This hub joins a track's drive sprocket to its shaft. All positions are from the middle of the track. The shaft is 25 mm across, with an 8 x 7 x 50 mm parallel key centred there, and has a 30 mm shoulder 30 mm inboard. From 30 mm outboard, a sleeve of 48 mm diameter clamps the hub against that shoulder. The sprocket is a 10 mm plate centred on the track's middle, with a 48.4 mm bore, six 9 mm holes on a 78 mm circle, and mud windows that begin at a radius of 55 mm. Peak torque is 106 N m, with 2,400 N across the shaft. It works in mud; the yearly number is 400.

The key carries the drive. At 106 N m it pushes with 8.5 kN, and it stands 3 mm into the hub over 42 mm of straight length, so the pressure is 67 MPa. C45 takes that without hardening.

I turn the hub from a billet, 60 mm long so that it fills the space between shoulder and sleeve, and 48 mm in diameter to centre the sprocket. Over the keyway 8.2 mm of wall remain. The flange is 10 mm thick and lies inboard of the sprocket, so the sprocket comes off outward while the hub stays on its shaft. At 96 mm across, it holds the 78 mm screw circle and stops short of the mud windows.

Six M8 threads go right through the flange; each screw sees about 450 N from the torque. The keyway is broached from end to end, and black-passivated zinc protects the hub.

The part in build123d (millimetres):

```python
"""Sprocket hub.

The origin is on the shaft's axis at the hub's inboard end, 30 mm inboard of the track's middle; z points outboard.
"""

import math
from build123d import *

LEAD = 0.5  # lead-in chamfers
SHAFT_END_D = 25
DRIVE_KEY = (8, 7, 50, 4, 3.3)  # DIN 6885: width, height, length, depth in the shaft, in the hub
SPROCKET_T = 10
SPROCKET_PCD = 78
SPROCKET_BOLTS = 6
HUB_D, HUB_L, HUB_FLANGE_D, HUB_FLANGE_T = 48, 60, 96, 10
ON, UNDER = (Align.CENTER, Align.CENTER, Align.MIN), (Align.CENTER, Align.CENTER, Align.MAX)


def ring(d, count, start=0):
    return [(d / 2 * math.cos(a), d / 2 * math.sin(a)) for a in (math.radians(start + 360 * k / count) for k in range(count))]


def holes(places, d, depth):
    """Holes of the piece in work; each place looks out of its face."""
    with Locations(*places):
        Cylinder(d / 2, depth, align=UNDER, mode=Mode.SUBTRACT)


def rims(part, *diameters):
    return part.edges().filter_by(GeomType.CIRCLE).filter_by(lambda e: any(abs(2 * e.radius - d) < 0.001 for d in diameters))


def keyed_bore(d, key):
    with BuildSketch() as bore:
        Circle(d / 2)
        Rectangle(d / 2 + key[4], key[0], align=(Align.MIN, Align.CENTER))
    return bore.sketch


HUB_SEAT = (HUB_L - SPROCKET_T) / 2  # where the sprocket lies on the hub's flange

with BuildPart() as hub:
    Cylinder(HUB_D / 2, HUB_L, align=ON)
    with Locations((0, 0, HUB_SEAT)):
        Cylinder(HUB_FLANGE_D / 2, HUB_FLANGE_T, align=UNDER)
    Hole(SHAFT_END_D / 2)
    ends = hub.edges().filter_by(GeomType.CIRCLE).group_by(Axis.Z)
    chamfer([*ends[0], *ends[-1], *rims(hub, HUB_FLANGE_D)], LEAD)
    extrude(keyed_bore(SHAFT_END_D, DRIVE_KEY), amount=HUB_L, mode=Mode.SUBTRACT)
    holes([(x, y, HUB_SEAT) for x, y in ring(SPROCKET_PCD, SPROCKET_BOLTS)], 8, HUB_FLANGE_T)  # M8

result = hub.part
```
